In a ratchet drive, two parallel steel bars swing together about one axis. This part holds their facing sides 22.6 mm apart, 497 mm from that axis, and stops one bar running ahead of the other. Each bar has a round seat there, 16 mm across and 3.5 mm deep, and an M8 screw passes from one bar into the other through the middle of the part. The drive pulls on one bar more than on the other, so allow 9 kN across the part. A sliding pin comes out to 480 mm from the axis, and a fixed shoulder begins at 513.5 mm. Five hundred a year are required.

The screw alone cannot keep the bars in step, because it needs clearance to pass. The seats can, so I turn a spigot on each end: 15.95 mm across and 3 mm long. It fits the 16 mm seat closely and stops 0.5 mm short of its floor, so the shoulders set the distance of 22.6 mm.

The body is 25 mm bright bar in S355. That gives a broad shoulder round each spigot and leaves 4 mm or more to the sliding pin and the fixed shoulder.

A 9 mm bore clears the M8 screw. Across the ring of steel that remains in a spigot, 136 mm², a load of 9 kN gives 66 N/mm² in shear. Edges are chamfered so that the spigots enter easily, and the part is blackened.

The part in OpenSCAD (millimetres):

```openscad
// Rocker spacer.

$fn = 96;

BAR = 25;
PLATE = 12;
CLOSE_FIT = 0.05;
EDGE = 0.5;
CLEAR_M8 = 9;
WHEEL_RING = 5;
THIN_RING = 3;
WHEEL_PLAY = 0.6;
Z_LOWER_BAR = 803;
Z_LOWER_ROCKER = Z_LOWER_BAR + BAR + THIN_RING;
Z_WHEEL = Z_LOWER_ROCKER + PLATE + WHEEL_RING;
Z_TABLE = Z_WHEEL + PLATE;
Z_UPPER_ROCKER = Z_TABLE + WHEEL_RING + WHEEL_PLAY;
SPACER_D = 25;
ROCKER_GAP = Z_UPPER_ROCKER - Z_LOWER_ROCKER - PLATE;
SPACER_SPIGOT = [16, 3];  // it keeps the rockers in step

eps = 0.01;

d = SPACER_D;
bore = CLEAR_M8;
length = ROCKER_GAP;
spigot = SPACER_SPIGOT;

// round bar with both ends chamfered
module chamfered_rod(d, length) {
    r = d / 2;
    rotate_extrude()
        polygon([
            [0, 0],
            [r - EDGE, 0],
            [r, EDGE],
            [r, length - EDGE],
            [r - EDGE, length],
            [0, length]
        ]);
}

difference() {
    union() {
        chamfered_rod(d, length);
        translate([0, 0, -spigot[1]])
            chamfered_rod(spigot[0] - CLOSE_FIT, length + 2 * spigot[1]);
    }
    translate([0, 0, -spigot[1] - eps])
        cylinder(d = bore, h = length + 2 * spigot[1] + 2 * eps);
}
```
